- Holds a hand controller beside a wearer's left hip, facing forward, so that he can pull it off and put it back.
- Datum: the hip joint's axis at its output face; x down, y to the rear, z outward.
- It stands on a bracket's edge at z = 28, 10 mm thick, with two M4 threads at x = -72.5, y = ±18.
- A round drive cover, radius 62 about the axis, turns beside it up to z = 88. Its tail points down the thigh, 92 mm wide at 48 mm from the axis and 76 mm at 72, up to z = 80, and swings forward and up by as much as 121 degrees. Stay clear.
- The controller's back is centred on (-44, -62, 108). The controller is turned 7 degrees about z, so that its front faces slightly upward, and leans 8 degrees outward toward its lower end.
- On that back, counted down its length and outward across it: magnets 10 x 3 mm at (6, 0) and (34, 0); sockets 8.6 mm wide and 4 mm deep at (-3, 12) and (43, -12).
- The controller weighs about 0.15 kg. Walking shakes it.
- 20 a year.

The seat is tilted two ways and hangs over a moving cover, which would mean several set-ups on a mill. At twenty a year I sinter it in PA12, in one piece.

A post of 10 x 24 mm rises from a 46 mm foot and passes the cover with 5 mm to spare. With the thigh fully raised, the cover's tail stops about 2.5 mm short of the foot's front corner. Above the cover, at z = 92, a 6 mm arm reaches forward and widens to about 40 mm at the seat. The foot takes the two M4 screws, and the arm's edge is relieved where the key passes to the front one.

The seat is 60 x 38 mm and 6 mm thick. Two pockets, 10.4 mm wide and 3 mm deep, set the magnets flush, so they meet those of the controller. Magnets hold well against a pull but slide easily. Two pegs, 8 mm across and 3.5 mm high, therefore take shear and twist. Their chamfered ends find the sockets by feel.

The model, in CadQuery:

```python
"""Controller holder. It stands on the bracket's edge at the left hip and reaches over the drive cover."""

import cadquery as cq

SWING_UP = 78               # swing axis above the hip's flexion axis
CLEAR = {3: 3.4, 4: 4.5, 5: 5.5, 6: 6.6, 8: 9}
LEAD = 0.5


def pairs(*points):
    """Each point and its mirror image across the x axis."""
    return [(x, way * y) for x, y in points for way in (1, -1)]


ARM_T = 10
HOLDER_HOLES = pairs((5.5 - SWING_UP, 18))
SWING_WING = 33
REMOTE_AT, REMOTE_LEAN, REMOTE_TURN = (-44, -62, 108), 8, 7
REMOTE_MAGNETS = [(6, 0), (34, 0)]
MAGNET_D, MAGNET_T, MAGNET_PLAY = 10, 3, 0.4
REMOTE_PEGS = [(-3, 12), (43, -12)]
REMOTE_PEG = (8, 3.5)
HOLDER_POST, HOLDER_FOOT, HOLDER_Z, HOLDER_SEAT = (10, 24), (46, 5), (92, 98), (-10, 50, -19, 19)

WING_TIP = SWING_WING - ARM_T / 2
REMOTE_PLACE = (
    cq.Location(REMOTE_AT)
    * cq.Location((0, 0, 0), (0, 0, 1), -REMOTE_TURN)
    * cq.Location((0, 0, 0), (0, 1, 0), -REMOTE_LEAN)
    * cq.Location((0, 0, 0), (1, 0, 0), 90)
)

face, x, (thick, wide) = cq.Plane(REMOTE_PLACE), HOLDER_HOLES[0][0] + LEAD, HOLDER_POST
seat = [face.toWorldCoords((along, 0, -3)).toTuple()[:2] for along in (-6, 34)]

foot = (
    cq.Workplane("XY", origin=(x, 0, WING_TIP))
    .box(thick, *HOLDER_FOOT, centered=(True, True, False))
    .edges("|Z").fillet(2)
)
post = (
    cq.Workplane("XY", origin=(x, 0, WING_TIP))
    .box(thick, wide, HOLDER_Z[1] - WING_TIP, centered=(True, True, False))
    .edges("|Z").fillet(2)
)
arm = (
    cq.Workplane("XY", origin=(0, 0, HOLDER_Z[0]))
    .polyline([(x - thick / 2, 0), *seat, (x + thick / 2, 0)]).close()
    .extrude(HOLDER_Z[1] - HOLDER_Z[0])
)

# the remote's seat with its pegs, lying flat
x0, x1, y0, y1 = HOLDER_SEAT
plate = (
    cq.Workplane("XY", origin=(x0, y0, -6))
    .box(x1 - x0, y1 - y0, 6, centered=False)
    .edges("|Z").fillet(6)
    .faces(">Z").workplane(origin=(0, 0, 0))
    .pushPoints(REMOTE_PEGS).circle(REMOTE_PEG[0] / 2).extrude(REMOTE_PEG[1])
    .faces(">Z").edges().chamfer(1)
)

screws = (
    cq.Workplane("XY", origin=(0, 0, WING_TIP))
    .pushPoints(HOLDER_HOLES).circle(CLEAR[4] / 2).extrude(HOLDER_FOOT[1])
)
# for the key
keys = (
    cq.Workplane("XY", origin=(0, 0, HOLDER_Z[0]))
    .pushPoints(HOLDER_HOLES).circle(8 / 2).extrude(HOLDER_Z[1] - HOLDER_Z[0])
)
magnets = (
    cq.Workplane(face)
    .pushPoints(REMOTE_MAGNETS).circle((MAGNET_D + MAGNET_PLAY) / 2).extrude(-MAGNET_T)
)

result = (
    foot.union(post)
    .union(arm)
    .union(plate.val().moved(REMOTE_PLACE))
    .cut(screws)
    .cut(keys)
    .cut(magnets)
)
```
